We need the screw cap for a heated glue barrel. It seals compressed air onto a cartridge, up to 7 bar at 200 °C, and a gloved operator opens it by hand several times a day.

Heights are from the cartridge's rim, which is 47 mm across. The bronze barrel liner ends 15.5 mm below the rim; it has an M56 x 2 outside thread, 14 mm long. The barrel's top ring is 29.5 mm below the rim, and the cap should be able to go 4 mm lower on a short cartridge.

Sealing is by a flat rubber gasket, 40 x 55 x 3 mm, that must not fall out when the cap is lifted off. Air arrives through a coupling with a G1/8 thread, 7 mm long, on the axis. An insulating cover, 5.5 mm thick on top, goes over the cap and is held by three M4 x 12 countersunk screws on a 24 mm radius.

Annual quantity: 300.

Seven bar on the 47 mm cartridge lifts with 0.7 x 1,735 = 1,214 N. The thread takes that easily, so handling and sealing decide the shape. The cap is turned from aluminium and anodised.

It is 64 mm across and 48.5 mm high. The M56 x 2 thread is 15 mm long, of which 9.5 mm overlap the liner: about five turns. Its foot stays 4.5 mm above the top ring, which is the reserve for a short cartridge.

The ceiling is 2.5 mm above the rim, so the 3 mm gasket is squeezed by 0.5 mm. A quarter turn releases that squeeze, while more than four turns still hold. The play in the thread alone is too narrow to empty a used-up cartridge in the few seconds that unscrewing takes, and the cap could fly off. So three vent grooves run along the thread, from the foot into the relief, 4 mm wide and 1.5 mm deeper than the thread's 56 mm; 2.5 mm of wall stays behind them. A 4 mm end mill cuts them from the open end, with a round bottom.

Together they leave 13 mm² open beside the liner. Counted at the cartridge's pressure, hot air leaves through that at about 250 m/s x 0.6 x 13 mm² = 2 litres a second. A used-up cartridge holds 0.35 litre, and its pressure takes two to three times 0.35 / 2 = 0.18 s to fall away: about half a second once the gasket is clear of the rim. The air supply must still be shut off before the cap is turned.

The bore below the gasket is 52 mm, and an undercut of 55.3 mm keeps the 55 mm gasket in.

The top is 21 mm thick. It holds the G1/8 thread, 9 mm deep, and three blind M4 threads of the same depth that don't break into the pressure space.

The part in build123d (millimetres):

```python
"""Cap, open end down; the cartridge's rim is at z = 237.5."""

import math
from build123d import *

def lifted(places, height):
    return [at * Pos(0, 0, height) for at in places]


PITCH = {3: 0.5, 4: 0.7, 5: 0.8, 6: 1, 8: 1.25, 10: 1.5}  # ISO 261, coarse
PIPE_D = 9.73
PIPE_CORE = 8.8
PIPE_L = 9
LINER_D = 56
RELIEF = 3
CAP_D = 64
CAP_Z = (212.5, 261)
CAP_THREAD = 15
CAP_CEILING = 240
CAP_BORE = 52
GASKET_GROOVE = (55.3, 3.15)
CAP_VENT = (4, 1.5)  # grooves that let the air out past the thread: width, and depth beyond the thread
CAP_HOLES = [Rot(0, 0, turn) * Pos(24, 0, CAP_Z[1]) for turn in (90, 210, 330)]
CAP_VENTS = [Rot(0, 0, turn) * Pos((LINER_D - CAP_VENT[0]) / 2 + CAP_VENT[1], 0, 0) for turn in (90, 210, 330)]


def rod(d, z0, z1, mode=Mode.ADD, places=(Pos(),)):
    with Locations(*lifted(places, (z0 + z1) / 2)):
        Cylinder(d / 2, abs(z1 - z0), mode=mode)


def turned(profile, mode=Mode.ADD, places=(Pos(),)):
    """A body of revolution about z, from its outline as (diameter, z)."""
    with BuildPart() as body:
        with BuildSketch(Plane.XZ):
            Polygon(*[(d / 2, z) for d, z in profile], align=None)
        revolve()
    with Locations(*places):
        add(body.part, mode=mode)


def bored(places, d, depth, lead_in=0):
    """Holes with a flat floor, or right through, into the face."""
    mouth = [(d + 2 * lead_in, 0), (d, -lead_in)] if lead_in else [(d, 0)]
    turned([(0, 0), *mouth, (d, -depth), (0, -depth)], Mode.SUBTRACT, places)


def drilled(places, d, depth):
    """Blind holes that end in the drill's point."""
    turned([(0, 0), (d, 0), (d, -depth), (0, -depth - d / 2 / math.tan(math.radians(59)))], Mode.SUBTRACT, places)


def tapped(places, d, depth):
    """Blind threads, drilled three pitches deeper."""
    drilled(places, round(d - PITCH[d], 1), depth + 3 * PITCH[d])
    bored(places, d, depth)


foot, top = CAP_Z
relief = foot + CAP_THREAD
with BuildPart() as cap:
    turned([(LINER_D, foot), (CAP_D, foot), (CAP_D, top - 1), (CAP_D - 2, top), (PIPE_D, top), (PIPE_D, top - PIPE_L), (PIPE_CORE, top - PIPE_L), (PIPE_CORE, CAP_CEILING), (CAP_BORE, CAP_CEILING),
            (CAP_BORE, relief + RELIEF), (LINER_D + 0.6, relief + RELIEF), (LINER_D + 0.6, relief), (LINER_D, relief)])
    rod(GASKET_GROOVE[0], CAP_CEILING - GASKET_GROOVE[1], CAP_CEILING, Mode.SUBTRACT)
    tapped(CAP_HOLES, 4, 9)
    rod(CAP_VENT[0], foot, relief + 1, Mode.SUBTRACT, CAP_VENTS)  # the end mill runs out in the relief

result = cap.part
```
